Design the piece that joins a robot's wheel to its axle. Positions run outwards from the outer bearing's face.

- Bearing: the inner ring is 25 mm inside and 33.6 mm outside; the fixed outer ring must not be touched.
- Axle: seat 21.97 mm, ending at 24.5, with a 6 mm wide key that stands 2.5 proud and bears over 19 of length.
- Central M10 screw with a washer 30 across and 6.35 thick; it clamps this part to the bearing with 23 kN.
- Lip seal for a 35 mm shaft, from 3 to 10. Its housing, 66 across, ends at 10.
- Wheel: seats at 20, is 7.2 thick, with a 46.5 centre hole and three M10 studs on a 110 circle, at 60, 180 and 300 degrees from the key. The studs press into 10.5 holes.
- Loads: 72 N m of torque, 96 N m of tilt.
- Wet and gritty outside the seal. 480 a year.

Torque reaches this piece through the key: 72 N m at 11 mm radius is 6.5 kN, or 138 MPa on the key's flank. C45 takes that without heat treatment. It is turned from a sawn slug and the keyway is broached. A forging die would not pay at this number.

The end face is 31.5 across, so it presses on the inner ring only. Clamped with 23 kN, it starts to lift at about 150 N m of tilt, above the 96 expected. From there the neck widens to 35 over 3 mm, which eases it into the seal. To run in a seal with grit outside, the neck should have 55 HRC, and C45 as supplied has about 200 HB, which is under 20 HRC: the lip would wear a groove in it and leak. So the neck is induction-hardened to 55 HRC from 3 to 10, 1 mm deep. That leaves 2.4 mm of soft steel over the keyway's corners, and bore and keyway are finished after the hardening. The neck is then plunge-ground to Ra 0.2 to 0.8, true to the bore, and masked when the hub is zinc-plated, because the lip would wear through the zinc.

The flange is 138 across and 8 thick, and its back clears the housing by 2 mm. A 46 mm boss stands 14 beyond the wheel's seat and centres the wheel, so the studs needn't. Inside the boss, a 36 mm recess takes the washer. Its floor at 25 lies beyond the axle's end, so the screw clamps the hub and not the axle.

The part in CadQuery (millimetres):

```python
"""Hub. Its neck bears on the outer bearing and runs in the seal; its boss centres the wheel."""

import cadquery as cq

LEAD_IN = 0.5
GEAR_Y = 188  # the gearbox's output face, from the middle plane
BEARING_W = 15
BEARING_PITCH = 36
SEAT_AT = 40
SEAL_BORE = 35  # the neck, from 3 to 10: induction-hardened to 55 HRC, 1 deep, plunge-ground to Ra 0.2 to 0.8, and free of zinc
CIRCLIP_AT = SEAT_AT + BEARING_PITCH + BEARING_W
SHOULDER_D = 31.5
HUB_BORE = 22
HUB_SEAT_L = 25
KEY = 6
KEYWAY_DEPTH = 2.8
HUB_D, BOSS_D, BOSS_RECESS_D, HUB_FACE_Y = 138, 46, 36, 299
HUB_T, HUB_L = 8, 34
STUD_PCD = 110
STUDS = 3
STUD_ANGLE = 60
STUD_SEAT = 10.5
HUB_Y = GEAR_Y + CIRCLIP_AT
HUB_FACE = HUB_FACE_Y - HUB_Y
NECK_R = 1

hub = (
    cq.Workplane("XZ")
    .moveTo(SHOULDER_D / 2, 0)
    .lineTo(SEAL_BORE / 2, 3)
    .lineTo(SEAL_BORE / 2, HUB_FACE - HUB_T - NECK_R)
    .tangentArcPoint((NECK_R, NECK_R), relative=True)
    .lineTo(HUB_D / 2 - LEAD_IN, HUB_FACE - HUB_T)
    .lineTo(HUB_D / 2, HUB_FACE - HUB_T + LEAD_IN)
    .lineTo(HUB_D / 2, HUB_FACE - LEAD_IN)
    .lineTo(HUB_D / 2 - LEAD_IN, HUB_FACE)
    .lineTo(BOSS_D / 2, HUB_FACE)
    .lineTo(BOSS_D / 2, HUB_L - 1)
    .lineTo(BOSS_D / 2 - 1, HUB_L)
    .lineTo(BOSS_RECESS_D / 2 + 1, HUB_L)
    .lineTo(BOSS_RECESS_D / 2, HUB_L - 1)
    .lineTo(BOSS_RECESS_D / 2, HUB_SEAT_L)
    .lineTo(HUB_BORE / 2, HUB_SEAT_L)
    .lineTo(HUB_BORE / 2, LEAD_IN)
    .lineTo(HUB_BORE / 2 + LEAD_IN, 0)
    .close()
    .revolve(360, (0, 0), (0, 1))
)

keyway = cq.Workplane("XY").box(HUB_BORE / 2 + KEYWAY_DEPTH, KEY, HUB_L, centered=(False, True, False))
studs = (
    cq.Workplane("XY")
    .polarArray(STUD_PCD / 2, STUD_ANGLE, 360, STUDS)
    .circle(STUD_SEAT / 2)
    .extrude(HUB_L)
)

result = hub.cut(keyway).cut(studs)
```
